- Holds a lead screw's bearings in line with its gear motor, inside a two-part housing.
- Datum: centre of the motor-side end, z toward the screw's nut.
- Bearings: two of 6 × 17 × 6 plus a 0.2 shim, ending at z 28.7. A plate on that end holds them with M2.5 screws at (±12, ±8.5).
- Below the bearings: a nut Ø11.5 over its corners, z 13.5 to 16.5, then a Ø15 coupling down to z -1. A hex key must reach its set screw at z 10.5 from -y.
- Motor flange: Ø24.28 spigot, 1.2 long; M2.5 at (±12.5, ±9.5).
- Housing: pocket 31.2 × 29.06 and 28.76 long. Ledges at the nut's end overlap the two 31 mm sides by 1.7 mm.
- A foam gasket, 3 thick, seals the motor's side from the open side at z 16.7.
- Load: the screw pulls with 1.3 kN toward +z.
- 1,000 a year.

The pull runs from the bearings into the end plate, through four screws into the block, and from its end face onto the housing's ledges. Each M2.5 screw takes 325 N, about 96 MPa, and engages 5 mm of thread. A plain milled block of 6061-T6, 31 × 29 × 28.7 mm, is enough.

From the nut's end, a Ø17 seat 12.2 mm deep takes both bearings and the shim. It stops on a 3 mm shoulder, whose 14.4 mm hole clears the bearing nut.

From the motor's end, a Ø24.4 bore 13.5 mm deep houses the coupling and also centres the flange. It leaves 2.3 mm of wall on the two 31 mm wide sides.

The gasket's groove goes round the outside, 3 mm wide and 1.4 mm deep, level with the shoulder and the start of the bearings' seat, where there is metal to spare. A 3.6 mm hole in one side lets the key in.

The part in CadQuery (millimetres):

```python
"""Bearing block."""

import cadquery as cq

PITCH = {2: 0.4, 2.5: 0.45, 3: 0.5, 4: 0.7, 5: 0.8, 6: 1.0}
LEAD_IN = 0.3
GASKET_Y = 76.7
GASKET_T = 3
GASKET_SEAT = 1.4
BLOCK_Y0 = 60
BEARING_Y = 76.5
BLOCK_W = 31
BLOCK_T = 29
COUPLING_ROOM = 24.4
SHOULDER_D = 14.4
SHOULDER_T = 3
BEARING_D = 17
BEARING_W = 6
SHIM_T = 0.2
BLOCK_Y1 = BEARING_Y + 2 * BEARING_W + SHIM_T
BLOCK_SCREWS, FLANGE_SCREWS = ([(x, y) for x in (-a, a) for y in (-b, b)] for a, b in ((12, 8.5), (12.5, 9.5)))
COUPLING_Y = 59
COUPLING_L = 14
COUPLING_HUB = 5
SET_SCREWS_Y = COUPLING_Y + COUPLING_HUB / 2, COUPLING_Y + COUPLING_L - COUPLING_HUB / 2


def seat(d, depth):
    """A reamed hole with its lead-in, as cskHole sizes."""
    return d, d + 2 * LEAD_IN, 90, depth


def tapped(m, depth):
    """A blind thread, drilled 1.5 pitches deeper with a flat bottom, as cboreHole sizes."""
    return m - PITCH[m], m, depth, depth + 1.5 * PITCH[m] + 0.05


height = BLOCK_Y1 - BLOCK_Y0

gasket = (
    cq.Workplane("XY", origin=(0, 0, GASKET_Y - BLOCK_Y0))
    .rect(BLOCK_W + 2, BLOCK_T + 2)
    .rect(BLOCK_W - 2 * GASKET_SEAT, BLOCK_T - 2 * GASKET_SEAT)
    .extrude(GASKET_T / 2, both=True)
)

# the key reaches the coupling's set screw
key_hole = (
    cq.Workplane("XZ", origin=(0, 0, SET_SCREWS_Y[1] - BLOCK_Y0))
    .circle(3.6 / 2)
    .extrude(BLOCK_T / 2)
)

result = (
    cq.Workplane("XY")
    .box(BLOCK_W, BLOCK_T, height, centered=(True, True, False))
    .edges("|Z")
    .chamfer(LEAD_IN)
    .cut(gasket)
    .faces(">Z").workplane(origin=(0, 0, 0))
    .cskHole(*seat(BEARING_D, BLOCK_Y1 - BEARING_Y))
    .faces(">Z").workplane(origin=(0, 0, 0))
    .hole(SHOULDER_D)
    .faces(">Z").workplane(origin=(0, 0, 0))
    .pushPoints(BLOCK_SCREWS)
    .cboreHole(*tapped(2.5, 7))
    .faces("<Z").workplane(origin=(0, 0, 0))
    .cskHole(*seat(COUPLING_ROOM, BEARING_Y - BLOCK_Y0 - SHOULDER_T))
    .faces("<Z").workplane(origin=(0, 0, 0))
    .pushPoints(FLANGE_SCREWS)
    .cboreHole(*tapped(2.5, 7))
    .cut(key_hole)
)
```
